A rail-bound cart of 32 t laden needs its rear buffer carried out behind the frame, so that it meets the floor stop before anything else does. This part bridges the distance. Lengths count from the rear face of the frame's end girder, heights from the rail heads.

- The girder is steel, and its face is flat from 224 to 476 mm high.
- The buffer's round steel plate, 330 mm in diameter, has its near face at 675 mm and its centre 400 mm high.
- Two M16 screw heads sit on that near face, 70 mm to either side of the centre and 70 mm above it. A socket must reach them.
- The buffer pushes with up to 100 kN lengthwise, as much as 50 mm off centre.
- A cover hangs overhead at 845 mm.
- The hall is damp and full of scale.
- Two are needed a year.

The load is a push that may sit off centre in any direction, so I want a closed section that is equally stiff both ways. A piece of 100 × 100 × 10 mm hollow section in S355, sawn to 675 mm and welded at both ends, gives that.

Its area is about 3,430 mm², so 100 kN gives 29 MPa. The 50 mm offset adds 5 kN m, or 71 MPa at worst, when it lies toward a corner. The total of 100 MPa is far below yield.

The 100 mm width also suits the screws. Their centres stay about 34 mm from the rounded corner of the tube, which leaves room for a socket. The tube lies well inside the flat of the girder, so both weld seams run on flat steel.

Welding shuts the tube at both ends. An 8 mm hole in the underside, 60 mm from the girder, lets the hot air out. The outside is painted.

CAD program (build123d, mm):

```python
"""Buffer horn. x runs rearward from the girder's face; z = 0 is the tube's axis, 400 mm above the rail heads."""

from build123d import *

UP = (0, 0, 1)
PLATE = 20
FRAME_Y = (15, 5925)
BEARER, BEARER_WALL, BEARER_R = 100, 10, 15
HORN_END = 6620


def rod(d, length, starts, way, mode=Mode.ADD):
    with Locations(*[Plane(p, z_dir=way).location for p in starts]):
        Cylinder(d / 2, length, align=(Align.CENTER, Align.CENTER, Align.MIN), mode=mode)


def drill(d, depth, starts, way):
    rod(d, depth, starts, way, Mode.SUBTRACT)


def hollow_section(plane, w, h, wall, r):
    with BuildSketch(plane, mode=Mode.PRIVATE) as shape:
        RectangleRounded(w, h, r)
        RectangleRounded(w - 2 * wall, h - 2 * wall, r - wall, mode=Mode.SUBTRACT)
    return shape.sketch


with BuildPart() as p:
    extrude(hollow_section(Plane.YZ, BEARER, BEARER, BEARER_WALL, BEARER_R), HORN_END - PLATE - FRAME_Y[1])
    drill(8, BEARER_WALL, [(60, 0, -BEARER / 2)], UP)  # vent

result = p.part
```
